Two 2 mm plates of a drone's frame lie one above the other with 18 mm between their facing sides. At four places, near nose and tail, something must hold them at that distance and take an M3 screw through a 3.2 mm hole in each plate. The screws reach up to 6 mm past the plate. At the nose, a stop under the lower plate passes on the blow of a hard landing, about 110 N straight up. The screws are undone for repairs. Twenty pieces a year, for dry indoor use.

A round spacer, turned from 6061-T6 aluminium, fits both needs: metal threads bear repeated undoing, and the blow runs straight along the axis.

It is 18 mm long and 6 mm in diameter. At the threads the section is π/4 x (6² − 3²) = 21 mm², so 110 N gives 5 MPa. Diameter is set by the seat round a 3.2 mm hole, not by strength.

One 2.5 mm drill goes right through, which is the tapping size for M3 and lets chips out. Each end is then tapped 7 mm deep, so a screw entering 6 mm can't bottom before it clamps. The two threads leave 4 mm untapped between them. Outer edges are broken by 0.3 mm so that they don't mark the plates, and the piece is anodised. Both ends are alike, so it goes in either way up.

The model, in CadQuery:

```python
"""Long standoff."""

import cadquery as cq

ARM_T = 3
PLATE_T = 2
STANDOFF_D, STANDOFF_THREAD, SHORT_STANDOFF, EDGE_BREAK = 6, 7, 13, 0.3
LONG_STANDOFF = SHORT_STANDOFF + ARM_T + PLATE_T
length = LONG_STANDOFF

standoff = (
    cq.Workplane("XY")
    .circle(STANDOFF_D / 2)
    .extrude(length)
    .edges("%CIRCLE")
    .chamfer(EDGE_BREAK)
    .faces(">Z")
    .workplane(origin=(0, 0, length))
    .cboreHole(2.5, 3, STANDOFF_THREAD)
    .faces("<Z")
    .workplane(origin=(0, 0, 0))
    .hole(3, STANDOFF_THREAD)
)

result = standoff
```
